- The straight member between a robot arm's elbow and its first wrist joint.
- Each neighbour offers a plug 70.4 mm across and 20 long. The shoulders behind the plugs are 219.25 mm apart.
- Each plug has an open notch in its end, 3.1 wide and 6 deep. Both notches face the same way and set the angle between the joints, which must be parallel.
- Three leads run inside; a bundle of cables is tied round the outside.
- The elbow drive can put 150 N m into it.
- Weight counts, since the shoulder lifts it at arm's length.
- Outdoor use; one a year.

Weight far out on an arm costs shoulder torque, and a thin round tube is the lightest way to carry bending from any side. I saw it from 6061-T6 stock, 75 mm outside and 70 inside, to 219.25 mm. It weighs about 0.33 kg.

Stock bores aren't true enough for a glued joint, so both ends are bored to 70.6 mm for 21 mm. That leaves 0.1 mm of glue round each plug, and 1 mm of depth past its end. The wall there is 2.2 mm, the weakest section: 150 N m over 8,900 mm³ gives 17 MPa. The far end bends by about 0.14 mm.

Angle is set by pins, not by eye while the glue cures. One hole at each end, 16.5 mm from the mouth and on the same line, takes a pressed 3 mm pin. The plug's notch slides over it, and the shoulder still meets the tube's end.

The model, in build123d:

```python
"""Forearm tube."""

import math
from types import SimpleNamespace as Sizes
from build123d import *

BOARD_T = 1.6
FOREARM = 392.25
PRESS = 0.02
LARGE = Sizes(
    name="Large", d=118, port_d=112, port_z=62, port=73.85, blend=30, parting=95, slant=24, lid_top=122, lid_slant=10, lid_wall=2.5, lid_r=5,
    socket=100, band=12, collar=109, flat_ring=4.5, radial_at=7, radial_m=4, radial_l=12, radial_n=8, pocket_d=50, pocket_z=72, pocket_x=48,
    frame=25, seat=19, flange_d=110, flange_t=9, flange_pcd=102, gear_m=4, gear_n=12, flange_l=16, body_d=90, body_l=27.5, out_d=76, out_pcd=57, out_l=10,
    shaft_d=35, shaft_bore=29, in_d=42, in_end=52.5, in_pcd=35.5, in_m=3, in_l=8,
    motor_d=85, motor_gap=63, rotor_bore=51, stack=16, overhang=4.5, rim=2.2, shelf=68, room=110,
    cup=42, journal=50, collar_d=60, collar_h=6.6, disc_t=1.5, star_ring=(29.4, 27.3, 25.9), star_pad=4, star_root=5.4, star_r=4.5, tip_r=46, clip_t=2, groove=47, clip_w=5, ring_bore=48, ring_d=60,
    wave_d=60, wave_t=0.7, wave_h=1.4, waves=4, pin_r=48.5, pin_d=6, pin_l=20, pin_head=11, solenoid=(12, 20), posts=(45, 135, 225, 315), post_r=50, post=20, plate_d=108,
    tube=(20, 14), tube_mouth=16, tube_thread=(18, 1), tube_relief=(16.5, 1.6), bearing_od=27, board_bore=19, terminal=3.5, wire=2.4, phase=2, riser=50)
SMALL = Sizes(
    name="Small", d=77, port_d=73, port_z=44.65, port=50, blend=18, parting=78, slant=15, lid_top=100, lid_slant=6, lid_wall=2, lid_r=4,
    socket=64, band=9, collar=70, flat_ring=3, radial_at=5, radial_m=3, radial_l=8, radial_n=6, pocket_d=34, pocket_z=52, pocket_x=31,
    frame=14, seat=17, flange_d=70, flange_t=7, flange_pcd=64, gear_m=3, gear_n=8, flange_l=12, body_d=54, body_l=26, out_d=45, out_pcd=34, out_l=8,
    shaft_d=18, shaft_bore=14, in_d=22, in_end=49.5, in_pcd=17.5, in_m=2, in_l=6,
    motor_d=50, motor_gap=35, rotor_bore=26, stack=8, overhang=4, rim=1.6, shelf=57, room=71,
    cup=21.8, journal=25, collar_d=35, collar_h=5.3, disc_t=1, star_ring=(15.4, 14.6, 13.1), star_pad=7, star_root=3.4, star_r=3, tip_r=27, clip_t=1.2, groove=23.9, clip_w=3, ring_bore=24, ring_d=34,
    wave_d=35, wave_t=0.4, wave_h=1.2, waves=3, pin_r=30, pin_d=4, pin_l=14, pin_head=10, solenoid=(10, 19), posts=(60, 180, 300), post_r=31, post=15, plate_d=69.6,
    tube=(12, 8), tube_mouth=9.8, tube_thread=(11, 0.75), tube_relief=(9.9, 1.3), bearing_od=18, board_bore=10, terminal=2.54, wire=1.9, phase=1.4, riser=31)
OUT_FACE = -2
PLATE_T = 2
RING_H = 3
BRAKE_CLEAR = 0.8
BOARD_POST = 8
LID_POST = 6
PIN_HEAD_H = 3
SPRING_POCKET = 4
SPRING_FITTED = 8
RING_LIFT = 2
TUBE_SLOT = (2, 1.5)
for s in (LARGE, SMALL):
    s.disc = s.shelf + s.collar_h + s.wave_h
    s.plate = s.shelf + s.post
    s.ring = s.plate - 1 - RING_H
    s.board = s.plate + PLATE_T + BOARD_POST
    s.top = s.board + BOARD_T
    s.lid_seat = s.top + LID_POST
    s.pin_top = s.disc - BRAKE_CLEAR
    s.spring = s.pin_top - PIN_HEAD_H - s.pin_l - SPRING_FITTED
    s.pin_bore = s.shelf - s.spring - (SPRING_FITTED - 1) * (s.pin_d > SPRING_POCKET)
    s.out_ring = s.plate + PLATE_T + RING_LIFT
    s.tube_top = s.out_ring + RING_H + TUBE_SLOT[1]
    s.out_sink = s.band + OUT_FACE - (4.6 if s is LARGE else 3)
PLUG_L = 20
BORED_OUT = 0.6
LINK_PIN = (3, 8)
LINK_PIN_AT = PLUG_L - 3.5
ELBOW_PORT = 120
FOREARM_D = 75
FOREARM_BORE = 70
PLUG_COLLAR = 3
FOREARM_L = FOREARM - ELBOW_PORT - SMALL.port - PLUG_COLLAR
DOWN = (Align.CENTER, Align.CENTER, Align.MAX)


def facing(point, way):
    """A place whose z axis points that way."""
    return Plane(point, z_dir=way).location


def outline(points, plane=Plane.XY):
    with BuildSketch(plane) as sketch:
        with BuildLine():
            Polyline(*points, close=True)
        make_face()
    return sketch.sketch


def turned(points):
    """Revolves a profile of (radius, z) about the z axis."""
    revolve(outline(points, Plane.XZ), Axis.Z)


def drill(places, d, depth):
    with Locations(*places):
        Cylinder(d / 2, depth, align=DOWN, mode=Mode.SUBTRACT)


def eased(points, *breaks):
    """A profile with chamfers: each break is (index of the corner, size)."""
    sizes, out = {k % len(points): c for k, c in breaks}, []
    for k, p in enumerate(points):
        near = (points[k - 1], points[(k + 1) % len(points)])
        out += [tuple(a + (b - a) * sizes[k] / math.dist(p, q) for a, b in zip(p, q)) for q in near] if k in sizes else [p]
    return out


CABLE_NOTCH = 11
READER_NOTCH = (7, 16)


def tube_pins(d, length):
    return [facing((d / 2, 0, z), (1, 0, 0)) for z in (LINK_PIN_AT, length - LINK_PIN_AT)]


def link_tube_profile(d, bore, length):
    seat = (bore + BORED_OUT) / 2
    end = eased([(bore / 2, PLUG_L + 1), (seat, PLUG_L + 1), (seat, 0), (d / 2, 0)], (2, 0.5))
    return end + [(r, length - z) for r, z in end[::-1]]


for s in (LARGE, SMALL):
    s.notch_mouth, s.centre_mouth = s.plate_d / 2 - CABLE_NOTCH - 1.2, s.ring_d / 2 + 1
    s.reader_mouth, s.brake_socket = s.plate_d / 2 - READER_NOTCH[0] - 1.2, s.pin_r - s.solenoid[0] / 2 - 6.5
d = FOREARM_D
bore = FOREARM_BORE
length = FOREARM_L

with BuildPart() as tube:
    turned(link_tube_profile(d, bore, length))
    drill(tube_pins(d, length), LINK_PIN[0] - PRESS, LINK_PIN[1])

result = tube.part
```
